A micro servo lies on its side on a drone's tail boom, and this seat locates it while a cable tie round servo and boom holds both down. Take as datum the servo's shaft axis above a 3.2 mm hole in the boom: the boom's top is 7 mm below, 15 mm wide 18.5 mm ahead and 19 mm wide at the ears; the 23 x 12 mm case reaches 6 mm to one side and 17 mm to the other, its ears' rear faces are 0.5 mm ahead of the hole with 2.2 mm thread-forming screws 2.4 mm beyond the case and 3 mm above and below the axis, the case ends 3 mm behind the hole, a 9 mm boss goes on to 5.5 mm, and a moving horn starts at 7 mm, the heads of its two screws at 5.2 mm. The servo reacts with 0.3 N m at stall and up to 0.9 N m in a crash; 200 a year.

Height comes first: half the 12 mm case plus a 1 mm floor puts the shaft 7 mm above the boom, in line with what it drives.

Two posts behind the ears, 5 mm deep and 13 mm high, take the four screws in 1.7 mm pilots. In a crash, 0.9 N m across screws 27.8 mm apart is 32 N a side, and the longer side's screws stand up to 10 mm outside the boom. A wall 1.25 mm thick runs in from each post at full height and carries this at the boom's edge with about 9 MPa. It has a 9.6 mm slot, open at the top, for the servo's boss. Under the slot only 2.2 mm of its height is left, and there the servo's case, screwed to both posts, bridges them. The wall ends 2.5 mm short of the horn and 0.7 mm short of its screws' heads.

Below, two lips straddle the beam with 0.2 mm of play each, and a 2.8 mm peg drops into the boom's hole, so the servo cannot creep forward out of its drive. PA12 is tough enough, and powder printing forms the lips, peg and posts together without a mould.

CAD program (CadQuery, mm):

```python
"""Servo cradle. Lips and a peg locate it on the boom, and a cable tie holds it down.

The origin is on the servo's shaft axis, 122 mm ahead of the boom's hole; y points aft and z up.
"""

import cadquery as cq

SIDES = (1, -1)  # left, right
BEAM_W = 15
SERVO_W, SERVO_H, SERVO_AXIS, BOSS_D = 23, 12, 6, 9  # micro servo 23 x 12 x 27.5, lying on its side
SERVO_FRONT = 99.5
SERVO_GEAR = 117
SERVO_FACE = 125
LUG_Y, LUG_T, LUG_OUT = 120, 1.5, 4.6
LUG_HOLES = [(x, z) for x in (-SERVO_AXIS - 2.4, SERVO_W - SERVO_AXIS + 2.4) for z in (-3, 3)]
CRADLE_T = 1
CRADLE_POST = 5
CRADLE_PEG, PEG_D, LIP_H = (0, 122), 2.8, 2.5  # the peg keeps the servo's spline in the horn
AXIS_H = CRADLE_T + SERVO_H / 2
TAP_PILOT = 1.7

right, left, floor = -SERVO_AXIS - LUG_OUT, SERVO_W - SERVO_AXIS + LUG_OUT, -AXIS_H
rear = LUG_Y + LUG_T + CRADLE_POST
height = CRADLE_T + SERVO_H
wall_t = rear - SERVO_FACE - 0.25

base = cq.Workplane("XY", origin=(0, 0, floor))
back = cq.Workplane("XZ", origin=(0, rear, 0))

plate = (
    base.polyline([(-9, SERVO_FRONT), (SERVO_W - SERVO_AXIS, SERVO_FRONT), (SERVO_W - SERVO_AXIS, SERVO_GEAR - 3), (left, LUG_Y),
                   (left, rear), (right, rear), (right, LUG_Y), (-9, SERVO_GEAR)])
    .close()
    .extrude(CRADLE_T)
    .edges("|Z").edges("<Y").fillet(1)
)
posts = (
    base.pushPoints([(x, rear - CRADLE_POST / 2) for x in (right + 2.15, left - 2.15)])
    .rect(4.3, CRADLE_POST)
    .extrude(height)
)
# a wall ties the posts together, round the servo's boss
wall = back.center((left + right) / 2, floor + height / 2).rect(left - right, height).extrude(wall_t)
boss = (
    back.center(0, SERVO_H / 4)
    .slot2D(SERVO_H / 2 + BOSS_D + 0.6, BOSS_D + 0.6, 90)
    .extrude(wall_t)
)
lips = (
    base.pushPoints([(s * (BEAM_W / 2 + 0.85), SERVO_FRONT + 4) for s in SIDES])
    .rect(1.3, 6)
    .extrude(-LIP_H)
)
peg = base.pushPoints([CRADLE_PEG]).circle(PEG_D / 2).extrude(-LIP_H)
pilots = back.pushPoints(LUG_HOLES).circle(TAP_PILOT / 2).extrude(CRADLE_POST)

result = plate.union(posts).union(wall.cut(boss)).union(lips).union(peg).cut(pilots)
```
